- Floor of a serving robot's tray rack: it passes the load of two columns to four pillars.
- Datum: the robot's centre, x across, y astern, in mm.
- Pillars, M6 screws: (±127, −42), (±88, 144).
- Column feet, M6 screws from below: (±58, ±189), (±58, ±211). The trays set the columns' spacing first, so the feet may be a little off.
- A roof hangs underneath on M4 screws at (±140, ±140), (±178, −20).
- The cover above is held by 2.9 mm screws from below at (±120, −130), (±120, 100).
- A 31 mm cable chimney passes at (76, 113).
- Load: 40 kg over both columns, and 100 N at a screen 835 mm above.
- The cover's inside is 448 × 452 mm, with bowed sides and round corners.
- Indoors. 2,000 a year.

The front column stands about 158 mm ahead of the front pillars, so this plate is a cantilever. Half the rack gives 200 N × 0.158 = 32 N m, and a push at the screen adds 100 × 0.835 = 84 N m. In 6.35 mm mild steel, 446 mm wide, that is about 39 MPa, and about 50 MPa beside the windows. Stiffness decides: the push tilts the plate by some 0.008 rad, about 7 mm at the screen. Aluminium of the same thickness would give three times that.

The plate is flat and laser-cut, and its outline stays 1 mm inside the cover.

The eight column holes are 7.5 mm for M6 screws, which takes up 0.75 mm of error either way. The pillar holes are a normal 6.6 mm. The six M4 holes are tapped in the plate, so the roof needs no nuts. The chimney has a 34 mm hole.

Two windows, 80 × 84 mm, take out about 0.66 kg.

CAD program (CadQuery, mm):

```python
"""Deck plate."""

import math
import cadquery as cq

PLATE = 6.35
CLEAR = {3: 3.4, 4: 4.5, 6: 6.6, 10: 10.5}  # clearance holes
BASE_PLAN = (231, 233, 850, 850, 135)  # half width, half length, radius of the sides, of the ends, of the corners
LINER_SCREWS = [(s * x, y) for x, y in ((140, -140), (178, -20), (140, 140)) for s in (-1, 1)]
RISER_AT = (76, 113)
RISER_HOLE = 34
SPACERS = [(s * x, y) for x, y in ((127, -42), (88, 144)) for s in (-1, 1)]
DECK_PLATE_INSET = 8
DECK_BOSSES = [(s * 120, y) for y in (-130, 100) for s in (-1, 1)]
FOOT_HOLES, FOOT_HOLE_D = [(s * 58, y) for y in (-5, 17) for s in (-1, 1)], 7.5  # oversize in the deck plate, which goes on after the trays have set the columns
DECK_WINDOWS = [((80, 84), (s * 124, 38)) for s in (-1, 1)]
COLUMN_Y = 194  # the faces that the trays are screwed to
SIDES = (-1, 1)


def plan_centres(half_w, half_l, side_r, end_r, corner_r):
    """Centres of the side, corner and end arcs of a bowed square, in its first quadrant."""
    side, end = cq.Vector(half_w - side_r, 0), cq.Vector(0, half_l - end_r)
    a, b, span = side_r - corner_r, end_r - corner_r, (end - side).Length
    along, way = (a * a - b * b + span * span) / (2 * span), (end - side).normalized()
    return side, side + way * along + cq.Vector(-way.y, way.x) * math.sqrt(a * a - along * along), end


def plan(sizes, inset=0.0):
    """A bowed square of eight arcs, as a closed wire."""
    half_w, half_l, _, _, corner_r = sizes
    side, corner, end = plan_centres(*sizes)
    a, b = (corner - side).normalized(), (corner - end).normalized()
    p, m, q = (corner + way * (corner_r - inset) for way in (a, (a + b).normalized(), b))
    return (
        cq.Workplane("XY")
        .moveTo(p.x, -p.y)
        .threePointArc((half_w - inset, 0), (p.x, p.y))
        .threePointArc((m.x, m.y), (q.x, q.y))
        .threePointArc((0, half_l - inset), (-q.x, q.y))
        .threePointArc((-m.x, m.y), (-p.x, p.y))
        .threePointArc((inset - half_w, 0), (-p.x, -p.y))
        .threePointArc((-m.x, -m.y), (-q.x, -q.y))
        .threePointArc((0, inset - half_l), (q.x, -q.y))
        .threePointArc((m.x, -m.y), (p.x, -p.y))
        .close()
    )


FOOT_SCREWS = [(s * x, s * (COLUMN_Y + y)) for s in SIDES for x, y in FOOT_HOLES]


def make_deck_plate():
    plate = plan(BASE_PLAN, DECK_PLATE_INSET).extrude(PLATE)
    for size, centre in DECK_WINDOWS:
        window = cq.Workplane("XY").box(*size, PLATE, centered=(True, True, False)).edges("|Z").fillet(12)
        plate = plate.cut(window.translate((*centre, 0)))
    return (
        plate.faces(">Z")
        .workplane(origin=(0, 0, 0))
        .pushPoints([RISER_AT])
        .hole(RISER_HOLE)
        .pushPoints(SPACERS)
        .hole(CLEAR[6])
        .pushPoints(FOOT_SCREWS)
        .hole(FOOT_HOLE_D)
        .pushPoints(LINER_SCREWS)
        .hole(4)
        .pushPoints(DECK_BOSSES)
        .hole(CLEAR[3])
    )


result = make_deck_plate()
```
